Please design the plate on top of a shaking shaft that carries a 106 mm square block of sample tubes. It sees 55 g at the top of each stroke, 35 strokes a second, so every gram counts.

Datum is the shaft's axis, x to the right. The shaft is 20 mm across; its top 3.5 mm has two flats, 15.96 mm apart, facing front and rear. An M8 stud with a 12 mm hexagon clamps your plate onto the shaft's end. Its shank is 17 mm long and needs 12 mm of thread in the shaft. A rubber boot ends 4 mm below the shaft's end. A 6 mm pin, pressed into your plate at (37.5, 7.5), locates the block, which people lift off with their fingers. The chamber is 155 x 201 mm, and a hand must get past at front and rear. 300 a year.

Weight and stiffness point to aluminium, milled from 6061 plate.

The outline is the block's own, 106 mm square, which leaves 47 mm for a hand at front and rear. The thickness follows from the stud: 17 less 12 leaves 5 mm under the hexagon. Below that, a slot 3 mm deep and 16 wide takes the shaft's flats, so the plate can't turn. The flats are 3.5 mm high, so the shaft's end seats in the slot before its shoulder touches. That makes 8 mm in all.

Six 20 mm holes take out 41 g, worth 22 N at 55 g. Two half-round notches in the left and right edges let fingers under the block. The pin's hole is 0.02 mm under size, for a press fit.

CAD program (CadQuery, mm):

```python
"""Platform."""

import cadquery as cq

SHAFT_D = 20
FLATS = 16
FIT = 0.02
BLOCK_W = 106
BLOCK_R = 6
LOCATOR = (37.5, 7.5)
LOCATOR_D = 6
PLATFORM_T = 8
PLATFORM_SLOT = 3
LIGHTENING_D = 20
CLEAR = {3: 3.4, 4: 4.5, 5: 5.5, 6: 6.6, 8: 8.2, 10: 10.5}


def pairs(*points):
    """Each point and its mirror image across x = 0."""
    return [(side * x, *rest) for x, *rest in points for side in (-1, 1)]


def grid(width, length, x=0, y=0):
    """The four corners of a rectangle about (x, y)."""
    return [(x + u * width / 2, y + v * length / 2) for v in (-1, 1) for u in (-1, 1)]


LIGHTENING, FINGER_NOTCHES = grid(76, 76) + [(0, -36), (0, 36)], pairs((BLOCK_W / 2, 0))


def slab(width, length, thick, radius):
    return (
        cq.Workplane("XY")
        .box(width, length, thick, centered=(True, True, False))
        .edges("|Z")
        .fillet(radius)
    )


platform = (
    slab(BLOCK_W, BLOCK_W, PLATFORM_T, BLOCK_R)
    .cut(slab(SHAFT_D + 6, FLATS, PLATFORM_SLOT, 3))
    .faces(">Z")
    .workplane(origin=(0, 0, PLATFORM_T))
    .pushPoints([(0, 0)])
    .hole(CLEAR[8])
    .pushPoints([LOCATOR])
    .hole(LOCATOR_D - FIT)
    .pushPoints(LIGHTENING + FINGER_NOTCHES)
    .hole(LIGHTENING_D)
)

result = platform
```
